A folding intake arm hangs in a well that is open to the water. Design the housing that closes this well inside the boat and carries the arm's shaft; 100 a year.

Datum: the shaft axis on the boat's centreline; x aft, y up, z port.

- Hull floor at y −26, under a 2 mm rubber gasket that is squeezed to 1.6 mm; opening x −62 to 48, z −50 to 11, corner radius 12.5. M4 screws from below at x −49, −21, 7, 35 on z −57.5 and 18.5, and at x −69.5 and 55.5 on z −19.5.
- Shaft bushes: 14 mm outside, 8 mm long under a flange of 20 × 1 mm, flange faces at z 10 and 40, each loaded with 840 N. Lip seal 22 × 7 mm, z 42.5 to 49.5.
- Drive: four M4 studs on a face at z 21, x −45 and 36, y −4 and 44.
- Angle sensor, which also keeps the seal in its seat: on a face at z 50, two 2.9 mm thread-forming screws at x 0, y −18 and 18.
- Water fittings: four 8 mm spigots, 14 mm long, through the top at x −5, z −38.5 to −5.5, pitch 11.
- Hose manifold under them: M4 at x −17 and 7, z −33 and −11.

Water outside stands up to y 69.

Water stands against every wall, so I mill the trunk from one block of ABS, about 140 × 115 × 93 mm, with no glued seam. Both bush seats and the seal's seat are cut in one set-up, which keeps the seal concentric with the shaft.

The well is 79 mm deep. Its 12.5 mm corners let a stout, long cutter reach the roof. The general wall is 8 mm. The port wall is 10 mm, because the drive's inserts go 7 mm into it and must not break through.

A boss 34 mm wide runs out to z 50 round the shaft. On the bush seats, 840 N / (14 × 8 mm) = 7.5 MPa, which is moderate for ABS.

The roof is 14 mm thick, the bonding length of the spigots. The flange is also 14 mm, with blind insert holes 11 mm deep, so no hull screw opens a leak.

CAD program (FreeCAD, mm):

```python
"""Intake trunk."""

import FreeCAD as App
import Part
from FreeCAD import Vector

SIDES = (1, -1)  # the two signs of mirrored holes
PILOT = 2.3  # for 2.9 thread-forming screws
INSERT_HOLE = 5  # for M4 heat-set inserts
HULL_WALL = 5
ROOF_Z = -150
FLOOR_Z = ROOF_Z + HULL_WALL
PIVOT_Z = -119
TRUNK_X, TRUNK_Z, TRUNK_R, TRUNK_TOP, TRUNK_WALL, TRUNK_ROOF, TRUNK_SIDE = (-62, 48), (-50, 11), 12.5, 55, 8, 14, 21
TRUNK_LAP, TRUNK_FLANGE, TRUNK_SEAL, TRUNK_BLIND, ROOF_BLIND, BOSS_W = 15, 14, 2, 11, 9, 34
TRUNK_FLOOR = FLOOR_Z - PIVOT_Z + 0.8 * TRUNK_SEAL
TRUNK_SCREWS = [*((sum(TRUNK_X) / 2 + k * 28, z) for k in (-1.5, -0.5, 0.5, 1.5) for z in (TRUNK_Z[0] - TRUNK_LAP / 2, TRUNK_Z[1] + TRUNK_LAP / 2)),
                *((x, sum(TRUNK_Z) / 2) for x in (TRUNK_X[0] - TRUNK_LAP / 2, TRUNK_X[1] + TRUNK_LAP / 2))]
LINE_X, LINE_PITCH = -22, 11
JOGGLES = [(1.5 - k) * LINE_PITCH for k in range(4)]  # how far each water fitting lies from the middle of their row
LINES_X = [LINE_X - joggle for joggle in JOGGLES]
FITTING_Y = -5
FITTING_SEAT = 8.2
MANIFOLD_SCREWS = [(s * 12, t * LINE_PITCH) for s in SIDES for t in SIDES]
JOURNAL_D = 12
BUSH_RECESS = 20.4
BUSH_DEPTH = 11
BOSS_END = 50
SEAL_SEAT = 22
SEAL_DEPTH = 7.5
SENSOR_DEPTH = 9
SENSOR_SCREWS = [(0, s * 18) for s in SIDES]
POST_DEPTH = 7
ARM_POSTS = [(x, y) for x in (-45, 36) for y in (-4, 44)]

Z_AXIS = Vector(0, 0, 1)
UPWARD = Vector(0, 1, 0)  # a piece's y


def rods(d, z0, z1, at=((0, 0),)):
    """Rods along z at (x, y) points."""
    return [Part.makeCylinder(d / 2, z1 - z0, Vector(x, y, z0), Z_AXIS) for x, y in at]


def upright_rods(d, y0, y1, at):
    """Rods along y at (x, z) points."""
    return [Part.makeCylinder(d / 2, y1 - y0, Vector(x, y0, z), UPWARD) for x, z in at]


def rounded_block(x0, x1, z0, z1, radius, height):
    """A block standing on the trunk's floor, its upright edges rounded."""
    block = Part.makeBox(x1 - x0, height, z1 - z0, Vector(x0, TRUNK_FLOOR, z0))
    upright = [e for e in block.Edges if e.BoundBox.XLength < 0.01 and e.BoundBox.ZLength < 0.01]
    return block.makeFillet(radius, upright)


def trunk_block(height, lap=0, port=None):
    """The trunk's well, grown by lap; port: where its port side lies instead."""
    z0, z1 = TRUNK_Z[0] - lap, port or TRUNK_Z[1] + lap
    return rounded_block(TRUNK_X[0] - lap, TRUNK_X[1] + lap, z0, z1, TRUNK_R + lap, height)


def trunk_walls(height):
    """The trunk above its flange: the port wall is thicker, for the motor's posts, and has a rib for the shaft."""
    side = rounded_block(TRUNK_X[0] - TRUNK_WALL, TRUNK_X[1] + TRUNK_WALL, -TRUNK_SIDE, TRUNK_SIDE, TRUNK_R, height)
    rib = Part.makeBox(BOSS_W, height, 2 * BOSS_END, Vector(-BOSS_W / 2, TRUNK_FLOOR, -BOSS_END))
    walls = trunk_block(height, TRUNK_WALL).fuse([side, rib]).removeSplitter()
    corners = [e for e in walls.Edges
               if abs(e.CenterOfMass.z - TRUNK_SIDE) < 0.01 and abs(abs(e.CenterOfMass.x) - BOSS_W / 2) < 0.01]
    return walls.makeFillet(TRUNK_R, corners)


top, r = TRUNK_TOP + TRUNK_ROOF, SEAL_SEAT / 2
trunk = trunk_block(TRUNK_FLANGE, TRUNK_LAP, BOSS_END)
trunk = trunk.fuse(trunk_walls(top - TRUNK_FLOOR)).removeSplitter()
trunk = trunk.cut(trunk_block(TRUNK_TOP - TRUNK_FLOOR))

holes = [
    *rods(JOURNAL_D + 2, 0, BOSS_END),  # H7 for the two bushes
    *rods(BUSH_RECESS, BOSS_END - BUSH_DEPTH, BOSS_END),
    *rods(SEAL_SEAT, BOSS_END - SEAL_DEPTH, BOSS_END - 0.5),  # H8 for the lip seal 8 x 22 x 7
    Part.makeCone(r, r + 0.5, 0.5, Vector(0, 0, BOSS_END - 0.5), Z_AXIS),
    *upright_rods(FITTING_SEAT, TRUNK_TOP, top, [(FITTING_Y, x) for x in LINES_X]),
    *upright_rods(INSERT_HOLE, TRUNK_FLOOR, TRUNK_FLOOR + TRUNK_BLIND, TRUNK_SCREWS),
    *upright_rods(INSERT_HOLE, TRUNK_TOP, TRUNK_TOP + ROOF_BLIND, [(FITTING_Y + x, LINE_X - z) for x, z in MANIFOLD_SCREWS]),
    *rods(INSERT_HOLE, TRUNK_SIDE - POST_DEPTH, TRUNK_SIDE, ARM_POSTS),
    *rods(PILOT, BOSS_END - SENSOR_DEPTH, BOSS_END, SENSOR_SCREWS),
]
for hole in holes:
    trunk = trunk.cut(hole)

result = trunk.removeSplitter()
Part.show(result)
```
